A bellows suction cup on a box gripper needs a hard stop inside it, which also clamps the cup to its adapter. Heights are measured down from the cup's top face.

- The cup's rubber floor is 4 mm thick and has a 29.6 mm hole. Inside, the cup is 40 mm across under the floor and 46 mm at its waist. Its free lip is at 30 mm and may fold by 10 mm.
- The adapter's neck, 30 mm in diameter, passes through the floor and ends at 15.5 mm.
- A hollow G1/8 screw with a head 16 mm across and 2.5 mm high comes up the axis. Air must reach it while a box lies against the support.
- The post presses down with 75 N. Vacuum can add up to 258 N. Board crushes near 0.3 MPa.
- 240 a year, for dusty halls.

It is a round part with one slot, so it is turned from 6061 bar. Its lower face is 20 mm below the cup's top, which is where a lip that folds 10 mm ends up.

A 39 mm flange grips the rubber floor. The 1.5 mm web inside bottoms on the adapter's neck, so the screw always squeezes the floor from 4 to 3.4 mm, however hard it is tightened. The 17 mm recess below hides the screw's head 0.5 mm behind the face, and a 4 x 2 mm slot across the face keeps the air's way open.

After chamfers, recess and slot, about 500 mm² touches the box. Landing gives 75 / 500 = 0.15 MPa. With full vacuum it could reach 333 / 500 = 0.67 MPa if the cup's lip carried nothing. That is over the limit on paper, so it must be tried on the weakest board.

CAD program (CadQuery, mm):

```python
"""Cup support."""

import cadquery as cq

KEY_DEPTH = 3
GLAND_NOSE_L = 26
ADAPTER_H = 15.5
ADAPTER_NECK = 30
ADAPTER_WEB = 2
STUD_HOLE = 10
ADAPTER_FLOOR = ADAPTER_H - GLAND_NOSE_L  # these heights count from the cup's top
ADAPTER_END = ADAPTER_FLOOR - KEY_DEPTH - ADAPTER_WEB
CUP_H = 30
CUP_SQUEEZED, CUP_TRAVEL = 3.4, 10  # the cup's 4 mm floor under its support; how far the bellows fold
SUPPORT_D, SUPPORT_FLANGE, SUPPORT_WEB, SUPPORT_SINK, SUPPORT_SLOT = 34, 39, 1.5, 17, (4, 2)
STUD_SEAT = ADAPTER_END - SUPPORT_WEB
PLAY = 0.1  # of the bore on the adapter's neck, in diameter
LEAD_IN = 0.4


def turned(profile):
    """A body of revolution about z from (radius, height) points."""
    return cq.Workplane("XZ").polyline(profile).close().revolve(360, (0, 0, 0), (0, 1, 0))


SUPPORT_Z = CUP_TRAVEL - CUP_H


def support_outside():
    """From the face that meets the box up to the cup's floor."""
    r, flange, top = SUPPORT_D / 2, SUPPORT_FLANGE / 2, -CUP_SQUEEZED
    return [(r - 1, SUPPORT_Z), (r, SUPPORT_Z + 1), (r, top - 3.5), (flange, top - 2), (flange, top - LEAD_IN), (flange - LEAD_IN, top)]


def support_inside():
    r, top = (ADAPTER_NECK + PLAY) / 2, -CUP_SQUEEZED
    return [(r + LEAD_IN, top), (r, top - LEAD_IN), (r, ADAPTER_END), (STUD_HOLE / 2, ADAPTER_END)]


def support_sink():
    r = SUPPORT_SINK / 2
    return [(r + LEAD_IN, SUPPORT_Z), (r, SUPPORT_Z + LEAD_IN), (r, STUD_SEAT), (STUD_HOLE / 2, STUD_SEAT)]


blank = turned([*support_outside(), *support_inside(), *reversed(support_sink())])
# the air's way while a box lies on it
slot = (
    cq.Workplane("XY", origin=(0, 0, SUPPORT_Z))
    .box(SUPPORT_FLANGE, *SUPPORT_SLOT, centered=(True, True, False))
)

result = blank.cut(slot)
```
